- Gives threads inside a hollow aluminium side rail, where no hand reaches once it is closed.
- Rail: 50 wide, 112 high, 2.5 walls, open at its front end. Datum: front end and underside.
- Through the rail's inner wall come two M8 screws, 70 and 92 back, 22 up. They hold an 8 mm frame plate.
- A guide roller's M8 stud, 12 long, enters the same wall 81 back and 88 up.
- Inside, the ceiling is 109.5 up, the floor 2.5 up. Ribs on the far wall leave 35 mm of width.
- The part must stay put while these screws are started.
- Load: people lean on the rail; allow 500 N any way.
- Outdoors. 80 a year.

A 2.5 mm aluminium wall holds only two turns of an M8 thread, so the threads need a body behind it. One plate serves both frame screws and the roller, which keeps their spacing right and leaves one piece to place.

It is laser-cut from 10 mm S235, tapped and zinc-plated. Ten millimetres gives eight turns of M8. The outline is 53 × 100.5 and reaches from below the frame screws up to the rail's ceiling.

That top edge has a blind M6 thread, 62 back from the rail's end. A bolt through the rail's top pulls the block against the ceiling and holds it while the other screws are started. M6 leaves 2 mm of steel on either side in the plate's edge, enough for a holding screw. The lower edge stops 6.5 above the rail's floor, so the block slides in freely from the front.

The part in FreeCAD (millimetres):

```python
"""Nut block.

x runs through its thickness, from the middle; y runs back and z up.
The rail's front end lies at y = 168, and its underside at z = 778.
"""

import FreeCAD as App
import Part
from FreeCAD import Vector

DOWN = Vector(0, 0, -1)
RIGHT = Vector(1, 0, 0)
CORE = {3: 2.5, 4: 3.3, 5: 4.2, 6: 5, 8: 6.8, 10: 8.5}  # tap drills
RAIL_TOP = 890
RAIL_WALL = 2.5
RAIL_SCREWS, RAIL_SCREW_Z, NUT_BLOCK = (238, 260), 800, 10
ROLLER_AT = (249, 866)
NUT_BLOCK_HOLES, NUT_BLOCK_BOLT, NUT_BLOCK_THREAD = [(y, RAIL_SCREW_Z) for y in RAIL_SCREWS] + [ROLLER_AT], 230, (6, 12, 16)


def holes(shape, d, points, way, depth):
    for p in points:
        shape = shape.cut(Part.makeCylinder(d / 2, depth, p, way))
    return shape


def tapped(shape, size, thread, depth, points, way):
    shape = holes(shape, size, points, way, thread)
    return holes(shape, CORE[size], points, way, depth)


top = RAIL_TOP - RAIL_WALL
front, rear = RAIL_SCREWS[0] - 18, RAIL_SCREWS[1] + 13
bottom = RAIL_SCREW_Z - 13

nut = Part.makeBox(NUT_BLOCK, rear - front, top - bottom, Vector(-NUT_BLOCK / 2, front, bottom))
nut = nut.makeFillet(2, [e for e in nut.Edges if abs(e.BoundBox.XLength - NUT_BLOCK) < 0.01])
nut = holes(nut, 8, [Vector(-NUT_BLOCK / 2, y, z) for y, z in NUT_BLOCK_HOLES], RIGHT, NUT_BLOCK)
nut = tapped(nut, *NUT_BLOCK_THREAD, [Vector(0, NUT_BLOCK_BOLT, top)], DOWN)

result = nut
Part.show(result)
```
